Behind the wearer's left hip, an exoskeleton's pelvic frame turns from fore-and-aft to crosswise. Design the piece that joins the two tubes there, taking the crossing of their axes as datum. Each tube, of 6061 with a 4 mm wall, ends in a 22 mm spigot, 24.5 mm long, with two flats 1 mm deep facing up, 8.5 and 18.5 mm from its shoulder. The crosswise tube comes from the right, with its shoulder 16.5 mm from the datum; the other comes from the front, with its shoulder at 44.5 mm. Both must come out again for service with a hex key from above. Once a leg hangs on this side, its weight will twist the crosswise spigot with 16 N m, and a sideways push at its foot the other one with 36 N m. Five pieces a year.

Two sockets at right angles and screws from one face suit a plain block, so I mill it from 6061 bar, 32 × 32 × 60 mm, in three set-ups. Each socket is 22 mm across and 24 mm deep, with at least 5 mm of wall behind its lead-in. Between the front socket's floor and the crosswise bore 9 mm stays solid.

Two M5 set screws from the top, over each spigot's flats, would be the plainest hold. The larger twist would tip a flat against their 3.5 mm tips: 36,000 / 1.75 / 2 = 10.3 kN on each. Spread over 5 mm of M5 thread that is about 131 MPa, which the block bears. The tubes' flats wouldn't: even over a whole tip it is 1,070 MPa, and 475 under the smaller twist, where 6061 yields at 276. So set screws alone would hold neither spigot once a leg hangs on this side.

Each socket therefore has one set screw, over the outer flat, to take up play. Over the inner flat goes an M5 × 35 cap screw from above, through 5.3 mm holes in the block's top wall and both walls of the spigot, into an M5 thread in the block's bottom wall; its end stands 3 mm out below. I ask the tubes' designer for the holes in each spigot, through the middle of the inner flat and straight on through the wall below.

The larger twist puts 36,000 / 17.5 = 2.1 kN on the screw at each wall of the spigot, about 140 MPa on the 3 mm of tube under the flat. The block's bottom wall answers with 36,000 / 27 = 1.3 kN, 4.5 mm from the middle of the spigot's wall, and so bends the screw's 4 mm core with 6 N m: about 950 MPa. So the screw is of class 12.9, which yields at 1,080, and is tightened only lightly, with threadlocker. Before it bears, the play in its holes lets the spigot turn by a degree or two, and the set screw's tip may dent its flat by about 0.05 mm. This joint should still be load-tested before a leg is hung on it.

CAD program (FreeCAD, mm):

```python
"""Left corner."""

import FreeCAD as App
import Part
from FreeCAD import Vector

LEAD_IN = 0.5
SOCKET_D, SOCKET_DEPTH = 22, 24
SET_SCREW, CAP_SCREW = 8, 18  # from the mouth of a socket
CAP_CLEAR = 5.3  # the cap screw goes right through the spigot
BLOCK_W = 32
BLOCK_L = 60
ELBOW_REAR = BLOCK_L - BLOCK_W / 2


def seat(d, depth, mouth, inward):
    """A bore with its lead-in, inward from its mouth."""
    lead_in = Part.makeCone(d / 2 + LEAD_IN, d / 2, LEAD_IN, mouth, inward)
    bore = Part.makeCylinder(d / 2, depth - LEAD_IN, mouth + inward * LEAD_IN, inward)
    return lead_in.fuse(bore)


side = -1
SET_HOLES, CAP_HOLES = [[(side * (BLOCK_W / 2 - s), 0), (0, s - ELBOW_REAR)] for s in (SET_SCREW, CAP_SCREW)]

block = Part.makeBox(BLOCK_W, BLOCK_L, BLOCK_W, Vector(-BLOCK_W / 2, -ELBOW_REAR, -BLOCK_W / 2))
block = block.cut(seat(SOCKET_D, SOCKET_DEPTH, Vector(side * BLOCK_W / 2, 0, 0), Vector(-side, 0, 0)))
block = block.cut(seat(SOCKET_D, SOCKET_DEPTH, Vector(0, -ELBOW_REAR, 0), Vector(0, 1, 0)))
for x, y in SET_HOLES:
    block = block.cut(Part.makeCylinder(5 / 2, BLOCK_W / 2, Vector(x, y, 0)))  # M5 threads
for x, y in CAP_HOLES:
    block = block.cut(Part.makeCylinder(5 / 2, BLOCK_W / 2, Vector(x, y, -BLOCK_W / 2)))  # M5 threads
    block = block.cut(Part.makeCylinder(CAP_CLEAR / 2, BLOCK_W / 2, Vector(x, y, 0)))

result = block
Part.show(result)
```
